- Seals a plastic terminal box to the steel body of a brake magnet, round all the openings between them.
- Datum: the centre of the body's flat, which is 100 long and 31.7 wide.
- Groove in the flat: 4 mm wide and 2.1 deep, on a rounded rectangle of 82 x 25 with 6 mm corners.
- The box's floor lies flat on the metal and closes the groove. Four M4 screws inside the frame pull it down.
- The plastic floor is 3 mm thick and must not be bowed by a hard seal.
- Up to 85 °C, with oil mist and dust; IP54 wanted.
- 3,000 a year.

The box bottoms on metal, so the groove alone sets the squeeze. Sponge 3 mm thick goes down to 2.1, which is 30%.

The strip is 3 mm wide in a 4 mm groove, so it drops in with 0.5 mm on each side. Its section is 9 mm² and the groove holds only 8.4. Solid rubber could not fit and would lift the box. Closed-cell NBR sponge gives way, presses lightly on the thin floor and takes the oil mist. The sheet must be of a grade rated for 85 °C in continuous use. EPDM sponge takes the heat too, but it swells and softens in mineral oil, and the seal would fail in time.

The frame is punched in one piece from sheet, 85 x 28 mm outside, with no joint to leak. A web of 3 mm is as wide as the sheet is thick, so it cuts cleanly and can still be handled.

CAD program (CadQuery, mm):

```python
"""Base gasket, unsqueezed. The origin is the centre of its underside, which lies on the groove's floor, 2.1 below the flat."""

import cadquery as cq

GASKET_T = 3  # closed-cell NBR sponge, rated for 85 C in continuous use
BASE_SEAL = (82, 25)
BASE_R = 6
BASE_W = 3


def rounded_block(length, width, radius):
    """A block as thick as the gasket, with rounded upright edges."""
    return (
        cq.Workplane("XY")
        .rect(length, width)
        .extrude(GASKET_T)
        .edges("|Z")
        .fillet(radius)
    )


def base_frame(width):
    """A band of that width along the line of the gasket under the box."""
    outer = rounded_block(*(side + width for side in BASE_SEAL), BASE_R + width / 2)
    inner = rounded_block(*(side - width for side in BASE_SEAL), BASE_R - width / 2)
    return outer.cut(inner)


result = base_frame(BASE_W)
```
